We need 50 of these a year, two per machine. The hub lets a track's front pulley turn on a fixed axle.

Measure from the hub's inner end. The pulley has a web 16 thick with a 52 bore, and its inner face lies at 22. Four M6 screws on a 72 circle come through the web from outside and stand 7.4 out of its inner face. Two sealed 6004 bearings (20 x 42 x 12) sit at 0 to 12 and 48 to 60. Between them the fixed axle has a 25 mm shoulder, which the hub must not touch.

The belt presses on the pulley with up to 1.26 kN, midway between the bearings. The place is wet and gritty, between 5 and 50 °C.

The load sits midway, so each bearing takes 630 N, and the hub is little more than a stiff sleeve with a flange. I turn it from 6061 bar.

Both ends are bored 41.98 for a light press on the outer rings, 12 deep, which leaves 5 mm of wall. The 36 mm bore between them gives each ring a 3 mm shoulder and clears the axle.

An 88 mm flange, 8 thick, ends at 22 and takes the pulley's web. Its four tapped holes use the whole 7.4 mm of screw. The outside is 51.95, so it centres the 52 bore and still slides in by hand. Anodising protects it from the wet; the fits and threads are masked.

The model, in CadQuery:

```python
"""Idler hub."""

import cadquery as cq

EDGE = 0.5  # lead-in chamfer of turned pieces
HUB_D, HUB_FLANGE_D, HUB_BOLT_R = 52, 88, 36
SHAFT_HOLE_D = 36

hub_r = (HUB_D - 0.05) / 2
flange_r = HUB_FLANGE_D / 2
seat_r = 41.98 / 2
shaft_r = SHAFT_HOLE_D / 2

outside = [
    (hub_r - EDGE, 0),
    (hub_r, EDGE),
    (hub_r, 14),
    (flange_r - EDGE, 14),
    (flange_r, 14 + EDGE),
    (flange_r, 22 - EDGE),
    (flange_r - EDGE, 22),
    (hub_r, 22),
    (hub_r, 60 - EDGE),
    (hub_r - EDGE, 60),
]
inside = [
    (seat_r + EDGE, 0),
    (seat_r, EDGE),
    (seat_r, 12),
    (shaft_r + EDGE, 12),
    (shaft_r, 12 + EDGE),
    (shaft_r, 48 - EDGE),
    (shaft_r + EDGE, 48),
    (seat_r, 48),
    (seat_r, 60 - EDGE),
    (seat_r + EDGE, 60),
]

# Four holes on a circle, at the corners of an upright square.
result = (
    cq.Workplane("XZ")
    .polyline([*outside, *reversed(inside)])
    .close()
    .revolve(360, (0, 0), (0, 1))
    .faces("<Z")
    .workplane(origin=(0, 0, 0))
    .polarArray(HUB_BOLT_R, 45, 360, 4)
    .hole(6)
)
```
